The four feet of a home stepper close the ends of its two cross tubes and stand on wood or carpet.

- Tube: 45 mm outside diameter, sawn square, axis horizontal and 31 mm above the floor.
- The last 65 mm of each tube is free. The foot may add up to 4 mm beyond the tube's end.
- Stay within 45 mm of the tube's axis, because the pedals pass above.
- One foot can carry about 1,000 N when a 120 kg user stands on one heel.
- It must not mark the floor or slip on it, and must stay on when the machine is lifted.
- It has to go on by hand or with a mallet, after the frame is coated.
- Quantity: 200,000 a year.

A soft, grippy foot that holds itself on points to one TPE moulding. The socket narrows from 45 mm at the mouth to 44 mm at its floor, 39.5 mm deep. The tube starts easily and then stretches the rubber, so no screw or glue is needed.

The tube's axis is 31 mm up, so solid rubber would be more than 8 mm thick in places and slow to cool. I make a 2.5 mm outer shell round a separate socket wall and join them with twelve 1.4 mm ribs. The pockets open toward the mouth, so the core draws straight out.

Outside, a 62 mm dome narrows to 52 mm at the closed end, and merges into a flat sole 52 mm wide at the mouth. Its flat is roughly 1,500 mm², so 1,000 N presses on the floor with about 0.7 MPa. The end wall adds 2.5 mm to the tube.

The model, in FreeCAD:

```python
"""Foot cap. A socket for the tube in a ribbed shell; z runs from the mouth outward, and the sole faces -y."""

import FreeCAD as App
import Part
from FreeCAD import Vector
from math import radians, sqrt, tan

DRAFT = 0.75
TUBE_D = 45
TUBE_Z = 31
FOOT_D, FOOT_END_D, FOOT_L, FOOT_WALL, FOOT_DISC_D = 62, 52, 42, 2.5, 39
FOOT_SOLE_W, FOOT_RIBS, FOOT_POCKET = 52, 12, 31
FOOT_BORE = TUBE_D - 1  # drawn unstretched


def taper(depth, angle):
    return depth * tan(radians(angle))


def arc(centre, first, last):
    a, b = first - centre, last - centre
    middle = centre + (a + b).normalize() * a.Length
    return Part.Arc(first, middle, last).toShape()


def foot_dome(inset):
    r, shoulder, end = FOOT_D / 2 - inset, FOOT_L / 2, Vector(FOOT_END_D / 2 - inset, 0, FOOT_L - inset)
    start = Vector(r - taper(shoulder, 1.5), 0, shoulder)

    # the upper side is an arc tangent to the lower side, aimed at end
    inward = Vector(-shoulder, 0, start.x - r).normalize()
    chord = end - start
    radius = chord.dot(chord) / (2 * chord.dot(inward))
    centre = start + inward * radius

    # the corner at end is rounded
    fillet = 4 - inset
    z = end.z - fillet
    corner = Vector(centre.x + sqrt((radius - fillet) ** 2 - (z - centre.z) ** 2), 0, z)
    side = corner + (corner - centre).normalize() * fillet
    top = corner + Vector(0, 0, fillet)

    outline = Part.makePolygon([top, Vector(0, 0, end.z), Vector(0, 0, 0), Vector(r, 0, 0), start])
    section = Part.Wire(outline.Edges + [arc(centre, start, side), arc(corner, side, top)])
    return Part.Face(section).revolve(Vector(0, 0, 0), Vector(0, 0, 1), 360)


def rounded_rectangle(width, height, centre, radius):
    x, y = width / 2 - radius, height / 2 - radius
    corners = [
        Part.makeCircle(radius, centre + Vector(sx * x, sy * y, 0), Vector(0, 0, 1), angle, angle + 90)
        for sx, sy, angle in ((1, 1, 0), (-1, 1, 90), (-1, -1, 180), (1, -1, 270))
    ]
    edges = []
    for i, corner in enumerate(corners):
        edges.append(Part.makeLine(corners[i - 1].Vertexes[-1].Point, corner.Vertexes[0].Point))
        edges.append(corner)
    return Part.Wire(edges)


def foot_sole(inset, height):
    length = FOOT_L - 3.5 - inset
    sections = []
    for z, narrower, lean in ((0, 0, 0), (length, 6, taper(length, DRAFT))):
        section = rounded_rectangle(
            FOOT_SOLE_W - narrower - 2 * inset,
            height - 2 * lean,
            Vector(0, inset - TUBE_Z + height / 2, z),
            5 - inset,
        )
        sections.append(section)
    return Part.makeLoft(sections, True, True)


bore, floor, socket = FOOT_BORE / 2, FOOT_L - FOOT_WALL, TUBE_D / 2 + 2

root, tip = 1.4 / 2, 1.4 / 2 + taper(FOOT_L, DRAFT)
x = FOOT_D / 4
rib = Part.Face(
    Part.makePolygon(
        [
            Vector(x, -root, 0),
            Vector(x, root, 0),
            Vector(x, tip, FOOT_L),
            Vector(x, -tip, FOOT_L),
            Vector(x, -root, 0),
        ]
    )
).extrude(Vector(FOOT_D / 2, 0, 0))
ribs = [rib.rotated(Vector(0, 0, 0), Vector(0, 0, 1), i * 360 / FOOT_RIBS) for i in range(FOOT_RIBS)]

pockets = (
    foot_dome(FOOT_WALL)
    .common(Part.makeBox(FOOT_D, FOOT_D, FOOT_POCKET, Vector(-FOOT_D / 2, -FOOT_D / 2, 0)))
    .fuse(foot_sole(FOOT_WALL, TUBE_Z / 2))
    .cut(Part.makeCone(socket, socket + taper(FOOT_L, DRAFT), FOOT_L))
    .cut(ribs)
)
cap = (
    foot_dome(0)
    .fuse(foot_sole(0, TUBE_Z))
    .cut(pockets)
    .cut(Part.makeCone(bore + taper(floor, DRAFT), bore, floor))
    .cut(Part.makeTorus(FOOT_DISC_D / 2, 0.6, Vector(0, 0, FOOT_L)))
    .cut(Part.makeSphere(0.8, Vector(0, 0, FOOT_L)))
    .removeSplitter()
)

result = cap
Part.show(result)
```
